Between a disinfectant tank and the drip tray under it lies a loose support, to be designed here. It must hold the tank's floor clear of any liquid standing in the tray.
- Tank: 190 x 266 mm in plan, bottom edges rounded 25 mm. Contents and handling load it with 150 N.
- A sump hangs 8 mm below the tank's floor. It is 44 mm wide and reaches from 86 to 156 mm behind the tank's centre. It mustn't touch the tray.
- The tray's floor is flat. Its drain hole, 6 mm, lies 82 mm to the right and 112 mm behind the centre, and must stay open.
- Straps pull the tank down; it mustn't creep about while driving.
- Always damp, sometimes wet with disinfectant.
- 200 a year.

Rubber grips both the tank and the tray, and EPDM stands up to water-based disinfectants. A flat piece cut from sheet needs no mould.

The thickness comes from the sump. It hangs 8 mm down, so 10 mm of rubber leaves 2 mm under it and lifts the tank's floor above what the tray catches.

The outline, 140 x 216 mm, is exactly the flat part of the tank's floor inside its 25 mm edge radii; anything wider would support nothing. At the back a notch 64 mm wide and 32 mm deep clears the sump by 10 mm at its sides and front. The drain hole lies 9 mm outside the right edge.

About 28,000 mm² remain. Under 150 N that is 5 kPa, and the straps' pull comes on top. Even 1000 N from them would make it only 41 kPa in all. Solid EPDM of 60 Shore A, with a modulus of about 3.5 MPa, then settles by some 0.1 mm, so the sump keeps its gap.

The model, in CadQuery:

```python
"""Tank cushion. Bears the tank's flat floor above what the drip tray catches, and leaves room for its sump."""

import cadquery as cq

TANK_W = 190
TANK_L = 266
TANK_R = 25
CUSHION_T = 10
SUMP_W = 44
SUMP_L = 70
OUTLET_Y = 156


def pad(width, length, height, r, at=(0, 0)):
    return (
        cq.Workplane("XY")
        .center(*at)
        .rect(width, length)
        .extrude(height)
        .edges("|Z")
        .fillet(r)
    )


cushion = pad(TANK_W - 2 * TANK_R, TANK_L - 2 * TANK_R, CUSHION_T, 10).cut(
    pad(SUMP_W + 20, SUMP_L + 20, CUSHION_T, 10, (0, OUTLET_Y - SUMP_L / 2))
)

result = cushion
```
